- Carries a gas hose and two leads, 6 mm and thinner, over a spinning pulley in a robot's forearm.
- Datum: the pulley's axis, and the machined side face of the forearm.
- Pulley: 50 mm across; it and its screw heads reach 32.5 mm above the face, at up to 4,800 rpm.
- Its belt's two runs leave 45 mm between them.
- A reducer body, 90 mm across, stands 19.5 mm high round the axis.
- The lines enter a tube on the axis, which turns only with the wrist, 27 mm outside, with its mouth at 33.5 mm.
- Two M4 threads: 98 mm from the axis, 13 mm to each side.
- A cover closes the space at 44 mm.
- 60 a year.

The lines must climb from the forearm's face to the tube's mouth without touching anything that spins. A ramp from one strip does it: S235 sheet, 1.9 mm thick, laser-cut and bent twice.

The strip is 40 mm wide, so it passes between the belt's runs with about 2.5 mm each side. Its foot takes two M4 screws, and the lines run between their heads. From 82 mm out it rises at 43°, over the reducer's edge, to a flat top.

That top has to fit a narrow space. Its underside is at 33.5 mm, 1 mm above the pulley's screw heads, and its upper face at 35.5 mm, just above the tube's mouth. It ends 15.5 mm from the axis, 2 mm short of the tube. With so little clearance, the bent height must be checked on every piece.

Tumbling rounds the edges so they can't chafe the hose, and zinc plating keeps rust off.

The part in CadQuery (millimetres):

```python
"""Line guard. Its y runs along the forearm."""

import math

import cadquery as cq

SIDES = (-1, 1)
CLEAR = {3: 3.4, 4: 4.5, 5: 5.5, 6: 6.6, 8: 9, 10: 11, 12: 13.5, 16: 17.5, 20: 22}
GUARD_T, GUARD_R, GUARD_W, GUARD_SCREWS = 1.9, 2, 40, [(-98, s * 13) for s in SIDES]  # carries the hose and leads over the pulley
GUARD_SECTION = [(-106, GUARD_T / 2), (-82, GUARD_T / 2), (-46, 34.5), (-15.5, 34.5)]  # its middle line, over the forearm's side

start, foot, head, end = GUARD_SECTION
slope = math.atan2(head[1] - foot[1], head[0] - foot[0])
half = GUARD_T / 2
shift = half * math.tan(slope / 2)  # of the sharp corners along y, from the middle line's

upper = [
    (start[0], start[1] + half),
    (foot[0] - shift, foot[1] + half),
    (head[0] - shift, head[1] + half),
    (end[0], end[1] + half),
]
lower = [
    (start[0], start[1] - half),
    (foot[0] + shift, foot[1] - half),
    (head[0] + shift, head[1] - half),
    (end[0], end[1] - half),
]


def corners(*points):
    """Selects the bend edges that cross the section at two points."""
    first, second = [cq.selectors.NearestToPointSelector((0, y, z)) for y, z in points]
    return first + second


guard = (
    cq.Workplane("YZ")
    .polyline(lower + upper[::-1])
    .close()
    .extrude(GUARD_W / 2, both=True)
    .edges(corners(upper[1], lower[2]))  # inside the bends
    .fillet(GUARD_R)
    .edges(corners(lower[1], upper[2]))  # outside the bends
    .fillet(GUARD_R + GUARD_T)
    .copyWorkplane(cq.Workplane("XY", origin=(0, 0, GUARD_T)))
    .pushPoints([(across, along) for along, across in GUARD_SCREWS])
    .hole(CLEAR[4])
)

result = guard
```
